- Shields and guides two SFP modules, one above the other, on a switch's main board. Modules are swapped live, by hand.
- Datum: middle of the mouth, on the board's top; distances in mm, measured back from the mouth.
- Each module needs a passage 14 wide and 8.95 high (INF-8074). A divider fills the height from 9.2 to 16.3 between them.
- The divider's two leaves, centred at heights 9.325 and 16.175, and a floor sheet at height 0 to 0.25 have side tabs 3 long and 0.4 proud, starting 20 and 33 back. The divider's tabs take the pull of a latched module.
- Connector: 11.2 wide from 38.4 to 46 back, 8 wide to 48.8, then 13 wide and 24.5 high to 56.4.
- Board: 1.6 thick, with 1 mm holes at x ±7.125, every 7 from 25 to 53 back.
- An unlatched module must be pushed out with 11.5 to 22 N.
- Warm air; 40,000 a year.

The kick-out force needs springs, and separate ones would be more pieces to place in each cage. So the walls are the springs: 0.25 mm phosphor bronze in spring temper, stamped, folded on a multi-slide and tin plated.

- **Form.** Roof, two sides and a rear flap that closes behind the connector. The bottom stays open, so the connector can stand inside.
- **Kick-out leaves.** A pair for each module is lanced from the sides. They run back to 48.2 mm, then fold forward and 2.85 mm inward, into the space beside the connector's 8 mm neck. I estimate 13 N a pair, still to be tested.
- **Grip leaves.** Near the mouth a 3 mm leaf on each side reaches 0.4 mm inward and centres the module.
- **Slots.** They are 3.4 mm long, and their front ends hold the tabs against the module's pull.
- **Pins.** Ten pins, 0.7 mm wide, pass 1 mm through the board for soldering.
- **Vents.** 3 mm holes open the roof and the divider's hollow.

The part in FreeCAD (millimetres):

```python
"""Cage shell. Roof, sides and rear flap of a 2 x 1 SFP cage; the mouth is at y = 0."""

import math

import FreeCAD as App
import Part
from FreeCAD import Vector

CAGE_T = 0.25
CAGE_R = 0.5
CAGE_H = 25.5
CAGE_L = 57
SFP_W, SFP_H = 14, 8.95  # SFP cage, INF-8074
DIVIDER_H = CAGE_H - 2 * CAGE_T - 2 * SFP_H
CAGE_PIN, CAGE_PINS = (0.7, 2.6), [-25 - 7 * i for i in range(5)]
CAGE_HOLES = [(s * (SFP_W + CAGE_T) / 2, y) for s in (-1, 1) for y in CAGE_PINS]
CAGE_VENT, CAGE_VENTS = 3, [-21 - 9 * i for i in range(4)]
LEAF_Z = (DIVIDER_H - CAGE_T) / 2
TAB_SLOT = (3.4, 0.5)
TAB_Y = (-20, -33)
GRIP = dict(width=3, height=SFP_H / 2, path=[(-3, 0), (-3.5, 0), (-10, 0.4), (-11.5, 0.1)])  # centres the module
KICK_OUT = dict(width=4.2, height=5.3, path=[(-40, 0), (-49, 0), (-46.75, 2.85)])  # the pair pushes a latched module with 13 N, INF-8074
LANCE_GAP, LANCE_L, CROSS_R = 0.3, 11.5, 0.75  # the last for bends along the strip's grain


def row(count, pitch, centre=0):
    return [centre + pitch * (i - (count - 1) / 2) for i in range(count)]


def folded(normal, t, *points, radius=None):
    """Section of a sheet along its middle line; the inside radius is one thickness unless it is given."""
    bend = (radius or t) + t / 2
    edges = []
    # up one side of the sheet and back down the other
    for path in (points, points[::-1]):
        along = [(b - a).normalize() for a, b in zip(path, path[1:])]
        aside = [normal.cross(d) * (t / 2) for d in along]
        last = path[0] + aside[0]
        for i, corner in enumerate(path[1:-1]):
            setback = bend * math.tan(along[i].getAngle(along[i + 1]) / 2)
            a = corner - along[i] * setback + aside[i]
            b = corner + along[i + 1] * setback + aside[i + 1]
            centre = corner + (along[i + 1] - along[i]).normalize() * math.hypot(bend, setback)
            crown = centre + (corner - centre).normalize() * (a - centre).Length
            edges.append(Part.LineSegment(last, a).toShape())
            edges.append(Part.Arc(a, crown, b).toShape())
            last = b
        end = path[-1] + aside[-1]
        edges.append(Part.LineSegment(last, end).toShape())
        edges.append(Part.LineSegment(end, path[-1] - aside[-1]).toShape())
    return Part.Face(Part.Wire(edges))


def leaf_heights(leaf):
    return row(2, DIVIDER_H + 2 * leaf["height"], CAGE_H / 2)


t, r, x, z = CAGE_T, CAGE_R, (SFP_W + CAGE_T) / 2, CAGE_H - CAGE_T / 2
shell = folded(
    Vector(0, 1, 0), t, Vector(-x, 0, 0), Vector(-x, 0, z), Vector(x, 0, z), Vector(x, 0, 0), radius=r
).extrude(Vector(0, -CAGE_L, 0))
flap_x, flap_y = SFP_W / 2 - r, -CAGE_L - CROSS_R - t / 2
flap = folded(
    Vector(1, 0, 0),
    t,
    Vector(-flap_x, -CAGE_L + 1, z),
    Vector(-flap_x, flap_y, z),
    Vector(-flap_x, flap_y, t),
    radius=CROSS_R,
).extrude(Vector(2 * flap_x, 0, 0))
pins = [
    Part.makeBox(t, CAGE_PIN[0], CAGE_PIN[1], Vector(pin_x - t / 2, y - CAGE_PIN[0] / 2, -CAGE_PIN[1]))
    for pin_x, y in CAGE_HOLES
]
shell = shell.multiFuse([flap] + pins)

# vents in the roof, and across the divider's hollow
roof_vents = [
    Part.makeCylinder(CAGE_VENT / 2, SFP_W, Vector(0, y, CAGE_H), Vector(0, 0, -1)) for y in CAGE_VENTS
]
side_vents = [
    Part.makeCylinder(CAGE_VENT / 2, 2 * SFP_W, Vector(-SFP_W, y, CAGE_H / 2), Vector(1, 0, 0))
    for y in CAGE_VENTS
]
tab_slots = [
    Part.makeBox(2 * SFP_W, TAB_SLOT[0], TAB_SLOT[1], Vector(-SFP_W, y - TAB_SLOT[0], height - TAB_SLOT[1] / 2))
    for y in TAB_Y
    for height in (0, CAGE_H / 2 - LEAF_Z, CAGE_H / 2 + LEAF_Z)
]
shell = shell.cut(roof_vents).cut(side_vents).cut(tab_slots)

for leaf in (GRIP, KICK_OUT):
    root = leaf["path"][0][0]
    window_h = leaf["width"] + 2 * LANCE_GAP
    windows = [
        Part.makeBox(2 * SFP_W, LANCE_L, window_h, Vector(-SFP_W, root - LANCE_L, height - window_h / 2))
        for height in leaf_heights(leaf)
    ]
    shell = shell.cut(windows)
    strip = folded(
        Vector(0, 0, 1),
        t,
        *[Vector(x - reach, y, -leaf["width"] / 2) for y, reach in leaf["path"]],
        radius=CROSS_R,
    ).extrude(Vector(0, 0, leaf["width"]))
    mirrored = strip.mirror(Vector(0, 0, 0), Vector(1, 0, 0))
    for height in leaf_heights(leaf):
        raised = Vector(0, 0, height)
        shell = shell.multiFuse([strip.translated(raised), mirrored.translated(raised)])

result = shell.removeSplitter()
Part.show(result)
```
